A 150 g toy car rolls on two of these, each pushed onto a plastic shaft. Datum: the shaft's outer end.

- Shaft: 5.4 mm round with two flats 3.7 mm apart, both narrowing 0.6° a side toward the end. The flats begin 8.7 mm from the end.
- Gearbox: a nub stands up to 7.9 mm inboard of the shaft's end, 11.25 mm from the axis.
- Fixing: one 2.2 x 7 mm tapping screw with a 4.2 mm head, into the shaft's end.
- Tyre: a silicone O-ring, 29 mm inside and 3 mm thick, fitted by hand without glue. It must measure 39 mm outside once on.
- Torque 0.07 N m when a child holds the wheel; load 0.5 N.
- Nothing more than 10 mm beyond the shaft's end.
- 100,000 a year.

The tyre sets the rim. Stretched onto a groove bottom of 33.3 mm, the ring grows 13% and thins to about 2.85 mm, which gives 39 mm outside. The groove is round, 3 mm wide, in a rim of 36 mm. Two slides form it in the ABS moulding.

The socket has flats that take the torque and follows the shaft's taper with 0.1 mm of play. It is 4.7 mm deep, so the wheel's inner face stays 3.2 mm clear of the nub. With 0.07 N m the flats push with about 27 N at each side, about 4 MPa on average on the ABS.

The hub's end is 1.6 mm thick under the screw head, which leaves 5.4 mm of screw in the shaft. Hub and head stand 3.4 mm past the shaft's end.

A web, 1.2 mm thick and 1.5 mm near the rim, joins hub and rim with a cross of 1 mm ribs, and keeps the plastic thin enough to cool evenly. Eight hollow bosses stand on the web, at 5 and 10 mm from the centre.

The part in build123d (millimetres):

```python
"""Wheel. z = 0 is its inner face, toward the gearbox, and z points outward; the shaft's end comes to z = 4.7."""

from math import cos, radians, sin, tan
from build123d import *

DRAFT, FINE_DRAFT = 1, 0.6
CENTRE = [(0, 0)]
ON_FLOOR = (Align.CENTER, Align.CENTER, Align.MIN)
BOX_HALF_W = 9.3
COLLAR_H = 0.7
SCREW_CLEAR = 2.4
SLIP = 0.1
FLATS_FROM = BOX_HALF_W + COLLAR_H + 0.3
SHAFT_D, SHAFT_FLATS, SHAFT_END = 5.4, 3.7, 19
WHEEL_D, RIM_W, RIM_BORE, WEB_T = 36, 4.4, 30.4, 1.5
RECESS_D, RECESS_DEPTH = 27, 0.3
HUB_D, HUB_H = 7.6, 6.3
SOCKET_DEPTH = 4.7
BOSS_D, BOSS_HOLE, BOSS_RADII, RIB_T = 3.9, 1.8, (5, 10), 1
GROOVE_D, GROOVE_W = 33.3, 3  # for an O-ring 29 x 3, ISO 3601


def post(places, d, z0, z1, mode=Mode.ADD, draft=0):
    """Round posts or holes along z, d across at z0 and narrowing toward z1 by the draft."""
    far = d / 2 - abs(z1 - z0) * tan(radians(draft))
    with Locations(*[(x, y, min(z0, z1)) for x, y in places]):
        if draft:
            Cone(*((d / 2, far) if z1 > z0 else (far, d / 2)), abs(z1 - z0), align=ON_FLOOR, mode=mode)
        else:
            Cylinder(d / 2, abs(z1 - z0), align=ON_FLOOR, mode=mode)


def flatted(d, flats, z=0):
    """A circle with two flats that face y."""
    with BuildSketch(Plane.XY.offset(z)) as outline:
        Circle(d / 2)
        Rectangle(d + 1, flats, mode=Mode.INTERSECT)
    return outline.sketch


bosses = [(r * cos(radians(a)), r * sin(radians(a))) for r in BOSS_RADII for a in range(0, 360, 90)]
fit = SLIP - 2 * (SHAFT_END - SOCKET_DEPTH - FLATS_FROM) * tan(radians(FINE_DRAFT))  # the socket follows the shaft's draft
with BuildPart() as wheel:
    post(CENTRE, WHEEL_D, 0, RIM_W)
    post(CENTRE, RIM_BORE, RIM_W, WEB_T, Mode.SUBTRACT, 3)
    fillet(wheel.edges().filter_by_position(Axis.Z, WEB_T - 0.01, WEB_T + 0.01), 0.6)
    post(CENTRE, RECESS_D, 0, RECESS_DEPTH, Mode.SUBTRACT, 30)
    with Locations((0, 0, RIM_W / 2)):  # groove for the tyre
        Torus((GROOVE_D + GROOVE_W) / 2, GROOVE_W / 2, mode=Mode.SUBTRACT)
    for turn in (0, 90):
        with BuildSketch(Plane.XY.offset(WEB_T)):
            Rectangle(RIM_BORE + 0.6, RIB_T, rotation=turn)
        extrude(amount=RIM_W - WEB_T - 0.3, taper=DRAFT / 2)
    post(bosses, BOSS_D, WEB_T, HUB_H, draft=DRAFT)
    post(CENTRE, HUB_D, WEB_T, HUB_H, draft=DRAFT)
    post(bosses, BOSS_HOLE, HUB_H, 0, Mode.SUBTRACT, FINE_DRAFT)
    extrude(flatted(SHAFT_D + fit, SHAFT_FLATS + fit), amount=SOCKET_DEPTH, taper=FINE_DRAFT, mode=Mode.SUBTRACT)
    extrude(flatted(SHAFT_D + fit + 1.2, SHAFT_FLATS + fit + 1.2), amount=RECESS_DEPTH + 0.4, taper=45, mode=Mode.SUBTRACT)
    post(CENTRE, SCREW_CLEAR, 0, HUB_H, Mode.SUBTRACT)

result = wheel.part
```
